When the driver opens the throttle, this part must lift the arm of a carburetor's fuel pump by 3 mm or more over 78° of shaft travel. It rides on a 9.44 mm shaft with two flats 6.4 mm apart, which rise 14° towards the front at fast idle, 2° above idle; opening turns the front upward. It also spaces two levers on that shaft, whose facing sides are 18.2 mm apart. Measured from the inner lever, the pump arm lies between 4.2 and 5.7 mm, with its level underside 9.4 mm above the shaft's axis at fast idle. It presses down with up to 50 N. A torsion spring, 11.7 mm long and 19.2 mm inside when wound up, has to sit round the part next to the outer lever. Petrol, 80 °C; 30,000 a year.

One acetal moulding does all three jobs. It slides well under the steel arm without grease and stands petrol, and the mould forms the shaped bore at no extra cost.

The cam is a plain round disc, 10.5 mm in radius, set 2.6 mm off the shaft's axis. Its centre swings from 27° below the horizontal to 51° above, so the lift is 2.6 x (sin 51° + sin 27°) = 3.2 mm. The disc is 3.5 mm thick and overlaps the 1.5 mm arm on both sides.

A 13.6 mm hub and sleeve make up the 18.2 mm between the levers. The spring goes round the 12 mm sleeve. Three ribs reach out to 9.3 mm inside it, on the side where the disc is wide enough to back them. The bore tapers by 0.55° so that it leaves the mould; at its tight end it has about 0.1 mm of play over the flats.

CAD program (OpenSCAD, mm):

```openscad
/*
Pump cam. The ribbed sleeve carries the return spring and spaces the throttle lever, which is the outer one.

Drawn as it stands at fast idle: x points to the front, y up, and z along the shaft towards the inner lever.
z = 0 is the disc's face on the spring's side, 6.2 mm from the inner lever.
*/

$fn = 96;
eps = 0.01;

function polar(r, angle) = r * [cos(angle), sin(angle)];

// Inset of a drafted wall at height h
function draft(h, angle) = h * tan(angle);

SHAFT_D = 9.44;
SHUT = 12;
FAST_IDLE = 2;
FLATS = 6.4;
LEVER_X = -101.5;
LEVER_T = 2.5;
DRIVER_X = -80.8;
COIL_R = 10.9;
CAM_X = -87;
CAM_T = 3.5;
CAM_R = 10.5;
CAM_CENTRE = polar(2.6, -25);
BOSS_R = 13.6 / 2;

sleeve = LEVER_X + LEVER_T - CAM_X;
boss = DRIVER_X - CAM_X;

// Cam disc, with a round boss towards the inner lever and the sleeve towards the outer one
module cam() {
    translate(CAM_CENTRE)
        cylinder(h = CAM_T, r1 = CAM_R + 0.01, r2 = CAM_R + 0.01 - draft(CAM_T, 0.6));
    rotate_extrude()
        polygon([
            [0, sleeve],
            [BOSS_R - draft(-sleeve, 1), sleeve],
            [BOSS_R, 0],
            [BOSS_R - draft(boss, 1), boss],
            [0, boss]
        ]);
}

// Ribs under the return spring
rib_in = 5;
rib_out = COIL_R - 1.6;
rib_t = 2;

module rib() {
    inset = draft(-sleeve, 1);
    translate([(rib_in + rib_out) / 2, 0, 0])
        hull() {
            linear_extrude(eps)
                square([rib_out - rib_in, rib_t], center = true);
            translate([0, 0, sleeve])
                linear_extrude(eps)
                    square([rib_out - rib_in - 2 * inset, rib_t - 2 * inset], center = true);
        }
}

// Bore with two flats for the shaft
bore_r = SHAFT_D / 2 + 0.22;
flat_y = (FLATS + 0.44) / 2;

module bore() {
    h = boss - sleeve;
    out = draft(eps, 0.55);
    in = draft(h + eps, 0.55);
    translate([0, 0, sleeve])
        rotate(SHUT + FAST_IDLE)
            intersection() {
                translate([0, 0, -eps])
                    cylinder(h = h + 2 * eps, r1 = bore_r + out, r2 = bore_r - in);
                rotate([90, 0, 90])
                    linear_extrude(3 * bore_r, center = true)
                        polygon([
                            [-flat_y - out, -eps],
                            [flat_y + out, -eps],
                            [flat_y - in, h + eps],
                            [-flat_y + in, h + eps]
                        ]);
            }
}

difference() {
    union() {
        cam();
        for (angle = [-85, -25, 35])
            rotate(angle) rib();
    }
    bore();
}
```
